In a robot arm, this hollow corner joins the elbow joint's output to the forearm and turns the line by 90°; 20 are made a year. The joint's spigot is 100 mm in diameter and 10.5 deep with eight radial M4 countersunk screws; the forearm's, 64 and 8.5 deep with six M3, has its mouth 125 mm to the side of the first axis and 55.5 below the first mouth. Rubber bands 1 mm thick, 112 and 74 mm outside, cover the screws, three thin leads run through and must not chafe, a bought 10 mm hole plug with a 13 mm head sits flush in the outside of the corner, and the elbow delivers up to 150 N m.

A smooth hollow corner that shrinks from one diameter to the other can't be milled inside, and 20 a year don't justify a die. It is sand cast in A356 round a single core. Afterwards both sockets are machined, since they set the angle between the axes.

The wall is 4.5 mm along the bend and thicker at both ends, where the sockets are bored 11 and 9 mm deep. The weakest place is the ring round the small socket, 72 mm outside and 64 inside. Even with the full 150 N m there, 150,000/13,800 = 11 MPa. The six countersunk screw holes take an eighth of that section, which makes it about 12, and at their edges the stress is roughly three times as high, about 37 MPa. That still holds: even without heat treatment A356 yields only at about 80.

Each socket has a recessed band seat, and the screw heads lie just below it, so the rubber closes over them. Behind each socket the throat's edge is bevelled, which spares the leads. The plug's 10 mm hole has a 16 mm flat seat sunk into the curved outside.

CAD program (CadQuery, mm):

```python
"""Elbow bend."""

import math
import cadquery as cq

WRIST_OFFSET = 109.2
BAND_T = 1
LARGE_SOCKET = dict(od=112, bore=100, depth=11, m=4, count=8)
SMALL_SOCKET = dict(od=74, bore=64, depth=9, m=3, count=6)
LARGE = dict(branch_x=70)
SMALL = dict(branch_z=47.5, branch_x=47.2)
BEND_X, BEND_WALL = 125, 4.5
BEND_DROP = LARGE["branch_x"] - (WRIST_OFFSET - SMALL["branch_z"] - SMALL["branch_x"])
BEND_ROWS = [(56, -11, -56, -11), (56.5, -13, -50, -42), (58, -14.5, -28, -75), (62, -15.5, 8, -94),  # inner x, z and outer x, z
             (72, -16, 48, -98), (92, -16.5, 88, -96), (116, -17, 116, -94)]
BEND_PLUG = dict(x=-23.5, z=-76.8, angle=220, hole=10, seat=16)  # flush in the outside of the bend
CLEARANCE = {3: 3.4, 4: 4.5}


def turned(points):
    """Revolves a profile of (diameter, z)."""
    profile = [(d / 2, z) for d, z in points]
    return cq.Workplane("XZ").polyline(profile).close().revolve(360, (0, 0, 0), (0, 1, 0))


def countersink(m, depth, sunk=0.0):
    """A hole for an ISO 10642 screw whose head top lies at the origin, sunk under the surface."""
    hole = CLEARANCE[m]
    wide = 1.12 * m + sunk
    return turned([(0, -depth), (hole, -depth), (hole, sunk - wide + hole / 2), (2 * wide, sunk), (0, sunk)])


SUNK, SINK = 0.3, 1.5  # how far the heads lie under a band, and under the countersink's rim


def socket(s, throat):
    """A socket's bore, its band seat and its countersunk holes, to be cut; its mouth lies on z = 0 and looks up."""
    od, bore, depth, count = s["od"], s["bore"], s["depth"], s["count"]
    room = turned([
        (0, -depth - 3), (throat - 4, -depth - 3), (throat + 2, -depth),  # spares the harness
        (bore, -depth), (bore, -0.4), (bore + 0.8, 0), (0, 0),
    ])
    seat = (
        cq.Workplane("XY", origin=(0, 0, 0.3 - depth))
        .circle(od / 2 + 4)
        .circle(od / 2 - BAND_T)
        .extrude(depth - 0.3)
    )
    screw = (
        countersink(s["m"], 7, SINK)
        .rotate((0, 0, 0), (0, 1, 0), 90)
        .translate((od / 2 - BAND_T - SUNK, 0, -depth / 2))
    )
    tool = room.union(seat)
    for k in range(count):
        tool = tool.union(screw.rotate((0, 0, 0), (0, 0, 1), (180 + 360 * k) / count))
    return tool


BEND_MOUTH = cq.Plane(origin=(BEND_X, 0, -BEND_DROP), xDir=(0, 0, 1), normal=(1, 0, 0))
BEND_PLUG_AT = cq.Plane(cq.Location((BEND_PLUG["x"], 0, BEND_PLUG["z"]), (0, BEND_PLUG["angle"], 0)))
BEND_ENDS = [
    (at, s, math.hypot(x0 - x1, z0 - z1))
    for at, s, (x0, z0, x1, z1) in (
        (cq.Plane.XY(), LARGE_SOCKET, BEND_ROWS[0]),
        (BEND_MOUTH, SMALL_SOCKET, BEND_ROWS[-1]),
    )
]


def bend_body(wall=0.0, past=0.0):
    """The elbow bend between its two sockets, or with wall the room inside; past lengthens both ends."""
    sections = []
    for row in BEND_ROWS:
        x0, z0, x1, z1 = row
        across = cq.Vector(x0 - x1, 0, z0 - z1)
        plane = cq.Plane(
            origin=((x0 + x1) / 2, 0, (z0 + z1) / 2),
            xDir=across,
            normal=(across.z, 0, -across.x),
        )
        thick = 2 * wall if row in (BEND_ROWS[0], BEND_ROWS[-1]) else wall
        sections.append(cq.Workplane(plane).circle(across.Length / 2 - thick).val())
    form = cq.Workplane(obj=cq.Solid.makeLoft(sections))
    for at, s, size in BEND_ENDS:
        form = form.union(
            cq.Workplane(at)
            .workplane(offset=-s["depth"])
            .circle(size / 2 - 2 * wall)
            .extrude(s["depth"] + past)
        )
    return form


bend = bend_body().cut(bend_body(BEND_WALL, 1))
for at, s, size in BEND_ENDS:
    throat = size - 4 * BEND_WALL
    bend = bend.cut(cq.Workplane(obj=socket(s, throat).val().moved(at.location)))

bend = bend.cut(cq.Workplane(BEND_PLUG_AT).circle(BEND_PLUG["seat"] / 2).extrude(BEND_WALL))
bend = bend.cut(cq.Workplane(BEND_PLUG_AT).circle(BEND_PLUG["hole"] / 2).extrude(-BEND_WALL))

result = bend
```
